- Closes the underside of a spraying drone's nose, below its electronics, and comes off for service.
- Datum: the middle of the frame's front face, at the level of the seam with the upper shell. Distances run forward.
- The shell's rim is 414 mm wide and runs from 1.5 to 121.5 mm forward. Its four screw bosses are at 75.5 mm, 210.5 to either side, and at 125 mm, 115 to either side. They take 2.9 mm tapping screws from below. The shell carries a 380 g radar and two 40 g headlamps, and is fastened to nothing but this part.
- A metal tray lies 28 mm above the seam, with M4 nuts 125 mm to either side, at 30.5 and 73.5 mm.
- A camera 50 mm across tilts about a point 150.5 mm forward and 28 mm below the seam.
- The drone stands 9 degrees nose down. Some rain gets in from above.
- Sun, washing and crop chemicals. 30,000 a year.

This is a shallow tub with screw points at two levels, which is a moulding. ASA stands the sun without paint, and a 2.2 mm wall is stiff enough at this size.

The floor is 52 mm below the seam. The front wall rakes back 32 degrees, so it stays about 14 mm clear of the camera. The sides rake too, and the back has 3 degrees, so the tub leaves the mould freely.

The tray's nuts are 80 mm above the floor. Four hollow posts rise to them, 15.4 mm across at the foot. They are open from below, so the M4 heads sit deep inside on a 3 mm end and a long key reaches them. Four ears at the rim carry the tapping screws up into the shell. The shell's load goes through them and the posts to the tray, so the shell must be held or lifted off when the pan is taken off.

Water runs forward on the 9 degree slope, so three 4 mm drains go through the floor just behind the front wall, where it would collect.

CAD program (CadQuery, mm):

```python
"""Nose pan. The origin is 354.5 mm behind the frame's front face and 38 mm above the seam; y runs rearward and z up."""

import math
import cadquery as cq

SIDES = (1, -1)
DRAIN_D = 4
NOSE_SEAM, NOSE_WALL, NOSE_ROUND, NOSE_FRONT, NOSE_BACK, NOSE_SIDE = -38, 2.2, 7, -476, -356, 207
NOSE_RIM = [((0, NOSE_FRONT, NOSE_SEAM), 0), ((190, NOSE_FRONT, NOSE_SEAM), 50), ((NOSE_SIDE, -440, NOSE_SEAM), 90), ((NOSE_SIDE, -400, NOSE_SEAM), 128), ((0, NOSE_BACK, NOSE_SEAM), 180)]
NOSE_LOWER = [*((p, bearing, -rake) for (p, bearing), rake in zip(NOSE_RIM, (32, 30, 24, 3, 3))), ((0, 0, -90), 0, -90), ((0, 0, -20), 0, 90)]
NOSE_EARS = [(s * x, y) for s in SIDES for x, y in ((NOSE_SIDE + 3.5, -430), (115, NOSE_FRONT - 3.5))]
NOSE_WELLS = [(s * 125, y) for s in SIDES for y in (-385, -428)]
NOSE_DRAINS = [(x, -436) for x in (-80, 0, 80)]  # at the pan's lowest edge
TRAY_Z, TRAY_T = -7, 3


def sin(degrees):
    return math.sin(math.radians(degrees))


def cos(degrees):
    return math.cos(math.radians(degrees))


def pad(diameter, at, z0, z1, draft):
    """Round pads from z0 to z1, narrowing by the draft."""
    height = abs(z1 - z0)
    end_radius = diameter / 2 - height * math.tan(math.radians(draft))
    cone = cq.Solid.makeCone(diameter / 2, end_radius, height, cq.Vector(0, 0, z0), cq.Vector(0, 0, z1 - z0))
    return cq.Workplane("XY").pushPoints(at).eachpoint(lambda loc: cone.moved(loc))


def faceted(facets, radius, wall=0):
    """A body from its facets and their mirror images, with every edge rounded, set in by the wall."""
    core = cq.Workplane("XY").box(1200, 1200, 1200)
    for (x, y, z), bearing, rise in facets:
        for s in SIDES if bearing % 180 else (1,):
            normal = cq.Vector(s * sin(bearing) * cos(rise), -cos(bearing) * cos(rise), sin(rise))
            plane = cq.Plane(cq.Vector(s * x, y, z) - normal * radius, normal=normal)
            core = core.cut(cq.Workplane(plane).rect(4000, 4000).extrude(4000))
    core = core.solids()
    return core.shell(radius - wall).union(core)


def make_nose_pan():
    floor, top = NOSE_LOWER[-2][0][2], TRAY_Z - TRAY_T
    above_seam = cq.Workplane("XY", origin=(0, 0, NOSE_SEAM)).rect(2000, 2000).extrude(200)
    return (
        faceted(NOSE_LOWER, NOSE_ROUND)
        .union(pad(11, NOSE_EARS, NOSE_SEAM + 1, NOSE_SEAM - 3, 2))
        .cut(faceted(NOSE_LOWER, NOSE_ROUND, NOSE_WALL))
        .cut(above_seam)
        .union(pad(15.4, NOSE_WELLS, floor + 1, top, 1))
        .cut(pad(11, NOSE_WELLS, floor, top - 3, 1))
        .cut(pad(4.6, NOSE_WELLS, top - 3, top, 1))
        .cut(pad(3.3, NOSE_EARS, NOSE_SEAM - 3, NOSE_SEAM, 1))
        .cut(pad(DRAIN_D, NOSE_DRAINS, floor, floor + NOSE_WALL, 1))
    )


result = make_nose_pan()
```
